A window in the side of an outdoor robot needs a removable cover against mud and splashes. The window is 300 × 38 mm with 8 mm corner radii; take its centre as the datum.

Eight M3 standoffs, 5.4 mm across, surround it at x ±50 and ±150, y ±26. They stand 2 mm out of the wall, and the cover is screwed hard onto them. A soft seal fills the 2 mm between wall and cover.

Bearing flanges begin at x ±171.9. The wall's lower edge is at y -36, and weld beads begin at y 37.5. A tyre turns 20 mm away from the wall, and the screws must come out with the wheels on. There is no load but thrown grit and the seal's pressure. 200 a year.

A flat plate is enough, since the standoffs set its distance from the wall. It is laser-cut from 2 mm 5052-H32, which stands weather without paint.

It overlaps the window by 14 mm all round, giving 328 × 66 mm. That puts the screws in the middle of the sealing band, 7 mm from either edge. The ends at ±164 mm stay 8 mm short of the bearing flanges, and the lower edge stays 3 mm above the wall's.

The holes are 3.4 mm for M3. With 2 mm hexagon heads the stack stands 6 mm out of the wall and leaves 14 mm to the tyre, room for a flat spanner. Screws every 100 mm keep the plate pressed on its seal.

The model, in FreeCAD:

```python
"""Side cover."""

import FreeCAD as App
import Part
from FreeCAD import Vector

WINDOW_L, WINDOW_H, WINDOW_R = 300, 38, 8  # reaches the motor screws and chains
COVER_T, COVER_LAP = 2, 14
COVER_SCREWS = [(y, side * (WINDOW_H + COVER_LAP) / 2) for side in (-1, 1) for y in (-150, -50, 50, 150)]  # hexagon heads, for a spanner behind the tyres
M3_CLEAR = 3.4

length = WINDOW_L + 2 * COVER_LAP
height = WINDOW_H + 2 * COVER_LAP
cover = Part.makeBox(length, height, COVER_T, Vector(-length / 2, -height / 2, 0))
corners = [e for e in cover.Edges if e.BoundBox.ZLength > COVER_T / 2]
cover = cover.makeFillet(WINDOW_R, corners)

holes = [Part.makeCylinder(M3_CLEAR / 2, COVER_T + 2, Vector(x, y, -1)) for x, y in COVER_SCREWS]
cover = cover.cut(holes)

result = cover
Part.show(result)
```
